A small feeder pushes sealing tape forward by a roller that an air cylinder turns through a crank. This part is the feeder's right side wall.
- Origin: feed roller axis on the wall's inner face; y rear, z up.
- Roller shaft: 6 mm, in a bush 8 outside and 4 long.
- Frame: M4 threads at (y, z) = (3, 21) and (2, -17).
- Pinch lever pivot: M6 screw through (-16, 20).
- Cylinder: held by a 16 mm wide lug, welded to the wall's outside and centred on (50, 18). Its axis climbs 36° to the rear, 15.5 outside the inner face. Pull: 66 mm² × 0.5 MPa = 33 N.
- Pinch roller's collar: 11 across at (-19.5, -7.9), beside the wall; it swings away forwards.
- A fixed guide rail ends above the wall at z = 28, from y = 26.5 to 41.5.
- Tape adhesive and lint are about.
- 300 per year.

Crank shaft and cylinder pull against each other, so one plate should hold both. I laser-cut it from 4.76 mm S235, which takes the 4 mm bush over its full length. The holes are drilled, the bush's is reamed to 8 mm, and the plate is nickel plated once the lug is welded on.

From the bush an arm runs up to the rear and ends square to the cylinder, under the lug. The cylinder pulls 13 mm beside the plate's middle. Where the arm is narrowest, about 20 mm, that gives 33 × 13 / (20 × 4.76² / 6) = 6 MPa.

The arm's upper edge dips in a waist, which leaves 3 mm to the guide rail. A straight edge would touch it.

At the front the plate steps back to y = -8, 6 mm behind the pinch roller's collar. Only a nose reaches further, above the collar, for the lever's pivot in a 6.4 mm hole. Two 4.5 mm holes fix the cheek to the frame.

The part in build123d (millimetres):

```python
"""Feeder cheek. The brief's origin, the feed roller's axis on the inner face, lies at (0, -34, 52) here; the axes point the same way."""

import math
from build123d import *

X = Vector(1, 0, 0)
Y = Vector(0, 1, 0)
CUT = Mode.SUBTRACT


def facing(at, way, turn=0):
    """A place whose z points along way, turned about it."""
    way = Vector(way)
    across = Y if abs(way.X) > 0.9 else X
    return Location(Plane(at, x_dir=across - way * way.dot(across), z_dir=way)) * Rot(0, 0, turn)


PLATE = 4.76
NIP_X = -38
CHAIN_PITCH, TEETH = 6.35, 15
SHORT_LINKS, POST_LINKS, NECK_LINKS, HEAD_LINKS = 48, 192, 60, 74
SHORT_RUN, POST_RUN, NECK_RUN, HEAD_RUN = [(links - TEETH) / 2 * CHAIN_PITCH for links in (SHORT_LINKS, POST_LINKS, NECK_LINKS, HEAD_LINKS)]
LEAN = 20
ROLLER_D = 65
LIFT = 25
POST_Y = -99
KNEE_Z = 798
KNEE = Pos(NIP_X, POST_Y, KNEE_Z)
NECK = KNEE * Rot(-LEAN, 0, 0)
POST_TOP = NECK * Pos(0, 0, NECK_RUN)  # middle of a roller of the machine, below the feeder; z leans 20° to the rear
HEAD = POST_TOP * Pos(0, 0, ROLLER_D + LIFT)
CASE_R = 25
FEED_AT = (-34, 52)
LEVER_AT = (-50, 72)
FEEDER_CHEEK_SCREWS = [(-31, 73), (-32, 35)]
CRANK_R = 15
FEED_SLOPE = 36
CRANK_X = 32.5
FEED_LINE = HEAD * Pos(CRANK_X, *FEED_AT) * Rot(FEED_SLOPE, 0, 0) * Pos(0, 0, -CRANK_R)  # the crank pin; y along the cylinder
FEED_LUG_Y = 55
ANVIL_Z = 25
ANVIL_T = 4
CHEEK_TOP = 80
CHEEK_FRONT, CHEEK_WAIST = [(-57, CHEEK_TOP, 6), (-57, 64, 5), (-42, 60, 5)], (-12, 62, 6)


def span(size):
    return size if isinstance(size, tuple) else (-size / 2, size / 2)


def rods(d, places, way, length, mode=Mode.ADD):
    with Locations(*(facing(at, way) for at in places)):
        Cylinder(d / 2, length, align=(Align.CENTER, Align.CENTER, Align.MIN), mode=mode)


def holes(d, places, way, depth):
    rods(d, places, way, depth, CUT)


def outline(*points):
    """A face through corners (u, v) or (u, v, radius)."""
    corners, path = [Vector(p[0], p[1]) for p in points], []
    for k, (corner, point) in enumerate(zip(corners, points)):
        if len(point) < 3 or not point[2]:
            path.append([corner])
            continue
        back, on = (corners[k - 1] - corner).normalized(), (corners[(k + 1) % len(corners)] - corner).normalized()
        half = math.acos(back.dot(on)) / 2
        leg = point[2] / math.tan(half)
        path.append([corner + back * leg, corner + (back + on).normalized() * point[2] * (1 / math.sin(half) - 1), corner + on * leg])
    edges = []
    for here, there in zip(path, path[1:] + path[:1]):
        if len(here) == 3:
            edges.append(Edge.make_three_point_arc(*here))
        if (there[0] - here[-1]).length > 1e-6:
            edges.append(Edge.make_line(here[-1], there[0]))
    return Face(Wire(edges))


def prism(face, axis, size, mode=Mode.ADD, at=Location()):
    """Extrudes a face along X (u, v are y, z), Y (x, z) or Z (x, y)."""
    start, end = span(size)
    plane = Plane.YZ if axis is X else Plane.XZ if axis is Y else Plane.XY
    extrude(face.moved(at * Pos(axis * start) * Location(plane)), amount=end - start, dir=way_of(at, axis), mode=mode)


def point_of(place, *at):
    return (place * Pos(*at)).position


def way_of(place, way):
    return (place * Pos(way)).position - place.position


tail, low = [point_of(HEAD.inverse() * FEED_LINE, 0, FEED_LUG_Y, z) for z in (-10, 10)], ANVIL_Z + ANVIL_T
with BuildPart() as piece:
    prism(outline((-CASE_R, CHEEK_TOP), *CHEEK_FRONT, (CHEEK_FRONT[-1][0], low, 1), (-CASE_R, low, 3), *[(p.Y, p.Z, 2) for p in tail], CHEEK_WAIST), X, (0, PLATE))
    holes(8, [(0, *FEED_AT)], X, PLATE)
    holes(6.4, [(0, *LEVER_AT)], X, PLATE)
    holes(4.5, [(0, y, z) for y, z in FEEDER_CHEEK_SCREWS], X, PLATE)

result = piece.part
```
